Staff reach the battery and the main switch of a serving robot through openings in its domed base. I need the cover, two to a robot and 200 a year.

The dome is 3 mm thick. Outside it is a spheroid centred at floor level, with half-axes of 312 mm level and 282 upright. Each opening is 304 mm wide and runs from 54 to 176 mm above the floor, with 3.5 mm corners. The cover should lie flush and have the dome's colour.

A curved rail with magnets, bonded to the cover's inside from 87 to 113 mm above the floor, holds it on the chassis. A thumb pressing the upper edge with 20 to 35 N tips the lower edge out. A 3 x 3 mm foam tape on the upper edge keeps spilt drinks out, and should be squeezed by a third. Chairs and shoes will hit it.

To lie flush it has to be a piece of the dome's own surface: the same spheroid, 3 mm thick. I vacuum-form it in ABS and trim and paint it; for 200 a year a single-sided mould is enough. The double curve stiffens it, so a thumb at the top moves the lower edge instead of just denting the sheet.

The gaps do the rest. Sides and lower edge are 1.2 mm short of the opening, for trimming error and paint. The upper edge stops at 174 mm, 2 mm below the opening's, so the 3 mm tape is squeezed by its third. That makes the cover 301.6 mm wide and 118.8 high. Its corners stay square; they still clear the opening's 3.5 mm rounding, though only by about a quarter of a millimetre, so the trimming there needs care.

No handle, hinge or screw shows, and there is nothing for a chair to break off.

The model, in build123d:

```python
"""Hatch. Two magnets hold it on the chassis. A thumb on its upper edge (20 to 35 N) tips the lower edge out to be gripped."""

import functools
from build123d import *

WALL = 3
DOME_R = 312
DOME_H = 282
HATCH_W = 304
HATCH_Z0 = 54
HATCH_Z1 = 176
HATCH_GAP = 1.2
HATCH_TOP = HATCH_Z1 - 2
WAIST_Z = 222


@functools.cache
def spheroid(r, h, z0, z1):
    with BuildPart() as body:
        with BuildSketch(Plane.XZ):
            Ellipse(r, h)
            with Locations((0, z0)):
                Rectangle(r + 1, z1 - z0, align=Align.MIN, mode=Mode.INTERSECT)
        revolve(axis=Axis.Z)
    return body.part


outer, inner = (spheroid(DOME_R - inset, DOME_H - inset, 0, WAIST_Z) for inset in (0, WALL))
with BuildPart() as hatch:
    with BuildSketch(Plane.XZ):
        with Locations((0, HATCH_TOP)):
            Rectangle(HATCH_W - 2 * HATCH_GAP, HATCH_TOP - HATCH_Z0 - HATCH_GAP, align=(Align.CENTER, Align.MAX))
    extrude(amount=DOME_R + 10)
    add(outer, mode=Mode.INTERSECT)
    add(inner, mode=Mode.SUBTRACT)

result = hatch.part
```
